This part carries a mower's blade motor and slides up and down 40 mm in a fixed guide. Datum: its underside at the top position, on the blade's axis.

- Guide: 68.6 mm bore, 82 mm high. At 120 degrees a slot 20.6 mm wide, roofed at 80 mm, follows the lifting screw.
- Screw: M10, 44 mm from the axis; its brass nut is 11 mm across and 12 mm long. At the lowest cut the part must land on a fixed face at 18 mm.
- Motor: 50 mm across, 81 mm long, flange down at 8 mm; pilot 22 x 2 mm, four M4 threads on a 36 mm circle at 45 degrees.
- Blade shield below: 49 mm eye, four 4.5 mm holes on a 59 mm circle at 0 degrees.

A bump lifts the shield's rim with 100 N, 133.5 mm out. Grass, some damp, motor heat. One a year.

Motor seat, slide and nut holder have to be one piece, and only one is wanted, so it is sintered in PA12.

It is a 68 mm cup with 3 mm walls, as tall as the guide, so 42 mm still overlaps at the lowest cut. The screw holds the cup down 44 mm off the axis, so a bump on the rim opposite the screw has a lever of 177.5 mm. Its 17.8 N m then presses on the guide with about 420 N at each end.

A lug with a 20 mm round end reaches out to the screw and keeps the cup from turning. Its underside is at 58 mm: 40 mm of travel above the face at 18 mm. The nut goes into an 11 x 12 mm pocket from above. The weight pulls it back out that way, so it has to grip the nylon and is melted in.

The floor is 8 mm thick, recessed to 4 mm under the motor so that the screw heads lie in the recess and reach less than 1 mm into the shield's eye. Four 8 mm bosses give the shield's screws 14 mm of depth; a bump pulls the far one with about 100 N. Between them, four slots let air past the motor and let water drain.

The part in CadQuery (millimetres):

```python
"""Cup."""

import cadquery as cq

M4_CLEAR = 4.5
LARGE_PILOT = 3.1
CUTTER_PCD = 36
CUTTER_PILOT = 22
CUP_D = 68
CUP_H = 82
CUP_WALL = 3
CUP_SEAT = 8
DRUM_SEAT = 18
HEIGHT_RANGE = 40
SCREW_D = 10
SCREW_AT = 44
SCREW_TURN = 120
CUP_LUG_W = 20
CUP_LUG_T = 14
CUP_NUT = (11, 12)
SHIELD_EYE = 49
SHIELD_PCD = 59

TOWER = cq.Workplane("XY").transformed(rotate=(0, 0, SCREW_TURN)).center(SCREW_AT, 0)  # the height screw's axis in the cutting unit
CUP_LUG_Z = DRUM_SEAT + HEIGHT_RANGE  # at the lowest cut the lug lands on the fixed face at DRUM_SEAT

r = CUP_D / 2
base = cq.Workplane("XY")
seat = cq.Workplane("XY", origin=(0, 0, CUP_SEAT))
nut = TOWER.workplane(offset=CUP_LUG_Z + CUP_LUG_T)

cup = base.circle(r).extrude(CUP_H).faces("<Z").chamfer(0.8).faces(">Z").chamfer(0.5)
lug = (
    TOWER.workplane(offset=CUP_LUG_Z)
    .center(-CUP_LUG_W / 2, 0)
    .slot2D(2 * CUP_LUG_W, CUP_LUG_W)
    .extrude(CUP_LUG_T)
)
cup = (
    cup.union(lug)
    .cut(seat.circle(r - CUP_WALL).extrude(CUP_H))
    .cut(base.circle((CUTTER_PILOT + 0.3) / 2).extrude(CUP_SEAT))
    .cut(base.circle(SHIELD_EYE / 2).extrude(CUP_SEAT - 4))
    .cut(nut.circle(CUP_NUT[0] / 2).extrude(-CUP_NUT[1]))
    .cut(nut.circle((SCREW_D + 0.4) / 2).extrude(-CUP_LUG_T))
)

# the blade draws air past the motor through these, and rain drains
vent_in, vent_out = SHIELD_EYE / 2 - 1, r - CUP_WALL - 0.5
vents = (
    cq.Workplane("XY", origin=(0, 0, 2))
    .polarArray((vent_in + vent_out) / 2, 45, 360, 4)
    .rect(vent_out - vent_in, 10)
    .extrude(CUP_SEAT - 2)
)
cup = (
    cup.cut(vents)
    .cut(base.polarArray(CUTTER_PCD / 2, 45, 360, 4).circle(M4_CLEAR / 2).extrude(CUP_SEAT))
    .union(seat.polarArray(SHIELD_PCD / 2, 0, 360, 4).circle(4).extrude(9))
    .cut(base.polarArray(SHIELD_PCD / 2, 0, 360, 4).circle(LARGE_PILOT / 2).extrude(14))
)

result = cup
```
